Three servos tilt and lift the swashplate of a model helicopter. Each needs a link of adjustable length up to it.

- Ball centres: 31.8 mm apart at the front servo, 31.9 mm at the two side ones. One part should serve all three.
- At each ball sits a bought nylon snap-on end. Its socket for an M1.6 thread runs from 5 to 12 mm from the ball's centre. The thread forms itself when the end is turned on.
- Length is set by turning an end by whole or half turns.
- Load: 11 N push or pull, with the servo stalled.
- Damp grass, vibration.
- Wanted: 15,000 a year.

Push is the case to check, since a thin rod buckles. Even at the thread's root, about 1.17 mm, a pinned length of 32 mm holds π² x 193,000 x 0.092 / 32² = 170 N, against 11 N. The socket's M1.6 thread sets the size, not strength.

The rod is 20 mm long, so each end stops about 6 mm from its ball and fills 6 of the socket's 7 mm. The differences of 0.1 to 0.2 mm between the three places go into the adjustment.

Each thread is 8 mm long and leaves 2 mm outside the socket for shortening, of which the socket has depth for 1 mm. Lengthening draws on the 6 mm inside. The middle 4 mm stay plain.

Stainless 304 wire needs no coating on wet grass. It is cut to length and the threads are rolled, which raises the 1.4 mm wire to 1.6 mm without cutting into it and is quick at this number.

CAD program (FreeCAD, mm):

```python
"""Servo rod."""

import FreeCAD as App
import Part
from FreeCAD import Vector

SERVO_Z = 136.5
SWASH_Z = 168
STUD_RISE = 2.8
WIRE_D, WIRE_THREAD, WIRE_THREAD_L, WIRE_SHORT = 1.4, 1.6, 8, 6  # a rod stops WIRE_SHORT from each ball
SERVO_EAR_T = 2.5
HORN_TOP = 11.7
HORN_R = 10.5
FRAME_Y = 14
FRONT_SERVO_X = 7  # the front servo's link keeps 2.9 from the motor's bell
SWASH_R = 21
Z = Vector(0, 0, 1)


def peg(at, along, d, length):
    """A round boss that stands on a point."""
    return Part.makeCylinder(d / 2, length, at, along)


SWASH_BALL = Vector(SWASH_R, 0, SWASH_Z)
HORN_BALL = Vector(FRONT_SERVO_X + HORN_R, FRAME_Y + SERVO_EAR_T - HORN_TOP - STUD_RISE, SERVO_Z)

SERVO_ROD_L = round((SWASH_BALL - HORN_BALL).Length - 2 * WIRE_SHORT)
length = SERVO_ROD_L

rod = peg(Vector(0, 0, -length / 2), Z, WIRE_D, length)
for way in (Z, Vector(0, 0, -1)):
    rod = rod.fuse(peg(way * (length / 2), way * -1, WIRE_THREAD, WIRE_THREAD_L))

result = rod.removeSplitter()
Part.show(result)
```
